This piece joins two air cylinders in line and closes the rear of the front one, at up to 1.0 MPa. In front is a barrel of 63 mm bore and 70 mm outside, held by four M8 tie rods on a 60 mm square that reach 16 mm into the piece. Behind is a 56 mm square body, held by four M5 screws on a 40 mm square that reach in by 10 mm; its rod guide stands out 6 mm, at 29.94 mm diameter with an O-ring. A 16 mm rod passes along the centre line. The front chamber breathes through a G1/4 port on top, and its 2,916 mm² piston should come back at roughly 200 mm/s. The piston stops against this piece, 12 mm inside the barrel, with a rubber ring of 36 mm bore and 44 mm outside. Stay within 40 mm of the centre line on every side. Yearly need: 300.

A 75 mm square block of 6061 holds the tie rods on their 60 mm square and stays 37.5 mm from the centre line. It is 22 mm long. The port's thread sits 12 mm from the front face, and its passage ends in the bore ahead of the 6.2 mm deep recess for the rod guide.

A spigot of 62.9 mm, 12 mm long, centres the barrel and carries a 2 mm O-ring. Its flat end, from 27 to 60.9 mm diameter, stops the piston's rubber ring. The bore is 26 mm, so air flows round the 16 mm rod into the chamber.

The port narrows to a 2 mm hole that meters the exhaust. Counted at chamber pressure, choked air leaves at about 200 m/s, so 3.14 mm² × 200 / 2,916 mm² gives about 0.215 m/s. A plain drilled hole passes only some 85% of that, about 0.18 m/s, which is still roughly the speed asked for. A drilled orifice can't be misadjusted on site.

The M8 threads go right through, and the M5 threads are 11.5 mm deep. The block is milled, and the spigot is turned.

The model, in build123d:

```python
"""Middle cover, built along the centre line: z runs rearward from the block's front face, the spigot lies at negative z, and y is up."""

import math
from build123d import *

BIG_BORE = 63
SPIGOT = 0.1  # off a spigot that carries an O-ring
EDGE = 0.5  # chamfers
PITCH = {3: 0.5, 4: 0.7, 5: 0.8, 8: 1.25, 10: 1.5}  # ISO metric coarse
TAP_DRILL = {3: 2.5, 4: 3.3, 5: 4.2, 8: 6.8, 10: 8.5}
G14 = (13.157, 1.337, 11.8)
COVER_L = 22
SQUARE, TIE_SQUARE, TIE_D = 75, 60, 8


def cornered(*corners):
    """An outline through (diameter, z); a corner with a third figure is chamfered by it."""
    points = []
    for k, (d, z, *cut) in enumerate(corners):
        if not cut:
            points.append((d, z))
            continue
        for d1, z1, *_ in (corners[k - 1], corners[k + 1]):
            share = cut[0] / math.hypot((d1 - d) / 2, z1 - z)
            points.append((d + (d1 - d) * share, z + (z1 - z) * share))
    return points


def shaft(*steps, front=EDGE, rear=EDGE, edge=EDGE):
    """The outline of a stepped shaft or hole from (diameter, from z, to z), its ends and outer corners chamfered; negative chamfers open a hole."""
    corners = [(steps[0][0] - 2 * front, steps[0][1]), (steps[0][0], steps[0][1] + abs(front))] if front else [steps[0][:2]]
    for (d0, _, z), (d1, _, _) in zip(steps, steps[1:]):
        cut = [min(abs(edge), abs(d1 - d0) / 4)] if edge else []
        corners += [(d0, z, *cut), (d1, z)] if (d0 - d1) * edge > 0 else [(d0, z), (d1, z, *cut)]
    d, _, z = steps[-1]
    return cornered(*corners, *([(d, z - abs(rear)), (d - 2 * rear, z)] if rear else [(d, z)]))


def hole(*steps, front=EDGE, rear=EDGE, edge=0.3):
    return shaft(*steps, front=-front, rear=-rear, edge=-edge)


def polar(r, angle):
    return r * math.cos(math.radians(angle)), r * math.sin(math.radians(angle))


def square_of(side):
    return [(x * side / 2, y * side / 2) for x, y in ((1, 1), (-1, 1), (-1, -1), (1, -1))]


def oring_groove(bore, cord, z):
    """For an O-ring that seals against a bore: squeezed by a fifth."""
    return bore - 1.6 * cord, z, z + 1.35 * cord


CORD = 2
SPIGOT_L = 12
COVER_PORT_Z = 12
PORT = (G14, 11, 14, 5)
COVER_PORT = (*PORT[:3], 2)  # its passage is an orifice that meters the exhaust, so that the piston comes back at roughly 200 mm/s
DIMPLE, DIMPLE_D = (-12, 3), 2  # x and z of the proof-test mark on the cover
COVER_BORE, GLAND_PILOT, GLAND_PILOT_L = 26, 30, 6
BODY_SQUARE = 40
BODY_SCREW = 5
BODY_TAP = 11.5
COVER_SPIGOT = shaft((BIG_BORE - SPIGOT, -SPIGOT_L, 0), front=1, rear=0)
COVER_GROOVE = oring_groove(BIG_BORE, CORD, -7.5)
COVER_IN = hole((COVER_BORE, -SPIGOT_L, COVER_L - GLAND_PILOT_L - 0.2), (GLAND_PILOT, COVER_L - GLAND_PILOT_L - 0.2, COVER_L), rear=0.8)
DOWN = (Align.CENTER, Align.CENTER, Align.MAX)


def turned(outline, mode=Mode.ADD):
    with BuildSketch(Plane.XZ) as section:
        Polygon((0, outline[0][1]), *((d / 2, z) for d, z in outline), (0, outline[-1][1]), align=None)
    revolve(section.sketch, Axis.Z, mode=mode)


def bored(outline, *grooves):
    turned(outline, Mode.SUBTRACT)
    for d, z0, z1 in grooves:
        turned([(d, z0), (d, z1)], Mode.SUBTRACT)


def grooved(*grooves, deep=8):
    for d, z0, z1 in grooves:
        with BuildSketch(Plane.XY.offset(z0)) as band:
            Circle(d / 2 + deep)
            Circle(d / 2, mode=Mode.SUBTRACT)
        extrude(band.sketch, z1 - z0, mode=Mode.SUBTRACT)


def rounded(corners, plane=Plane.XY):
    """A sketch through (x, y, corner radius)."""
    with BuildSketch() as outline:
        Polygon(*(c[:2] for c in corners), align=None)
        for r in sorted({c[2] for c in corners} - {0}):
            fillet([v for v in outline.vertices() if any(c[2] == r and math.dist(c[:2], (v.X, v.Y)) < 1e-6 for c in corners)], r)
    return plane * outline.sketch


def drilled(plane, places, d, depth):
    """Holes into the face that the plane lies on; its z points out of the piece."""
    with Locations(plane), Locations(*places):
        Cylinder(d / 2, depth, align=DOWN, mode=Mode.SUBTRACT)


def drill_depth(size, depth):
    return depth + 3 * PITCH[size]


def tapped(plane, places, size, depth):
    drilled(plane, places, size, depth)
    drilled(plane, places, TAP_DRILL[size], drill_depth(size, depth))


def ported(plane, place, port, to_axis):
    (d, _, core), thread, floor, passage = port
    for size, depth in ((d, thread), (core, floor), (passage, to_axis)):
        drilled(plane, [place], size, depth)
    with Locations(plane), Locations(place):
        Cone(d / 2, d / 2 + EDGE, EDGE, align=DOWN, mode=Mode.SUBTRACT)


def end(z, way=1):
    """The plane of a front (-1) or rear (1) face."""
    return Plane((0, 0, z), (1, 0, 0), (0, 0, way))


def side(angle, distance, centre=(0, 0)):
    """The plane of a face at that angle round the centre line; its x runs along the piece's z."""
    return Plane(Vector(centre) + Vector(polar(distance, angle)), (0, 0, 1), (*polar(1, angle), 0))


def block_outline(bottom):
    """The 75 square with its long edges broken, from that depth under the centre line."""
    h, c = SQUARE / 2, EDGE
    return [(x, y, 0) for x, y in ((h, h - c), (h - c, h), (c - h, h), (-h, h - c), (-h, c - bottom), (c - h, -bottom), (h - c, -bottom), (h, c - bottom))]


with BuildPart() as cover:
    extrude(rounded(block_outline(SQUARE / 2)), COVER_L)
    turned(COVER_SPIGOT)
    grooved(COVER_GROOVE)
    bored(COVER_IN)
    ported(side(90, SQUARE / 2), (COVER_PORT_Z, 0), COVER_PORT, SQUARE / 2)
    drilled(side(90, SQUARE / 2), [DIMPLE[::-1]], DIMPLE_D, 1)
    drilled(end(COVER_L), square_of(TIE_SQUARE), TIE_D, COVER_L)
    tapped(end(COVER_L), square_of(BODY_SQUARE), BODY_SCREW, BODY_TAP)

result = cover.part
```
